Where the copper of a 400 V motor winding leaves its slots, it must not touch the sharp edge of the iron; an insulator on each end of the stack prevents that, 12,000 a year. The stack has an 82 mm bore and 36 slots with 2.2 mm mouths, 4 mm wide at 42.8 mm radius and 6.3 mm wide at 56 mm, with round bottoms and 0.25 mm liners. The end turns lie between 42.5 and 61.5 mm radius and reach 120 °C, a rotor of 80.6 mm diameter turns inside, and the rear insulator has to pass a 129 mm housing bore.

The part is flat and has one outline, so a steel-rule die cuts it from 1 mm PET sheet. The common amorphous sheet softens near 75 °C, so it must be biaxially oriented PET of thermal class 130, laminated to 1 mm from thinner film. At 120 °C this has little in hand; a hotter winding would need a better sheet.

Its slots are as large as the iron's, so that the slot liner runs through and stands 2 mm out of the insulator; with the sheet's 1 mm that makes 3 mm from the liner's end to the iron. The liner keeps the wire off the iron's edge, and the insulator keeps the end turns off its face. Slots 0.25 mm smaller on each side would end flush with the inside of the liner, but the liner would then have to stop at the iron, and at that joint only 0.25 mm would lie between the enamelled wire and bare iron, too little for 400 V. The die's tolerance therefore lies outward, as a smaller slot would catch the liner. The winding's designer is asked for liners 6 mm longer than the stack, 3 mm for each end. The mouths are 2.2 mm wide, like the iron's, to let the wires in.

The outside is 126 mm. That is 1.5 mm beyond the end turns all round and still passes the 129 mm bore. The inside is 83 mm, half a millimetre back from the stator's bore, so no edge hangs into the rotor's way.

The part in build123d (millimetres):

```python
"""End insulator."""

from build123d import *

STATOR_BORE = 82
SLOTS, SLOT_MOUTH, SLOT_LIP, SLOT_FROM_R, SLOT_TO_R, SLOT_W = 36, 2.2, 0.8, 42.8, 56, (4, 6.3)  # slots of the iron stack
INSULATOR_T, INSULATOR_D = 1, (83, 126)


def slot_section(inset=0):
    """The wound part of the slot on +X, between parallel teeth."""
    inner, outer, start = SLOT_W[0] / 2 - inset, SLOT_W[1] / 2 - inset, SLOT_FROM_R + inset
    with BuildSketch() as slot:
        with BuildLine():
            Polyline((SLOT_TO_R, outer), (start, inner), (start, -inner), (SLOT_TO_R, -outer))
            ThreePointArc((SLOT_TO_R, -outer), (SLOT_TO_R + outer, 0), (SLOT_TO_R, outer))
        make_face()
    return slot.sketch


def open_slot_section(inset=0):
    """The slot with its mouth to the bore."""
    side = [(STATOR_BORE / 2 - 1, SLOT_MOUTH / 2), (STATOR_BORE / 2 + SLOT_LIP, SLOT_MOUTH / 2), (SLOT_FROM_R + inset, SLOT_W[0] / 2 - inset)]
    with BuildSketch() as slot:
        add(slot_section(inset))
        Polygon(*[(r, -w) for r, w in side], *side[::-1], align=None)
    return slot.sketch


def slotted_disc(bore, outside, slot, thickness):
    with BuildPart() as disc:
        with BuildSketch():
            Circle(outside / 2)
            Circle(bore / 2, mode=Mode.SUBTRACT)
            with PolarLocations(0, SLOTS):
                add(slot, mode=Mode.SUBTRACT)
        extrude(amount=thickness)
    return disc.part


# Slots as large as the iron's, so that the liners run through
result = slotted_disc(*INSULATOR_D, open_slot_section(), INSULATOR_T)
```
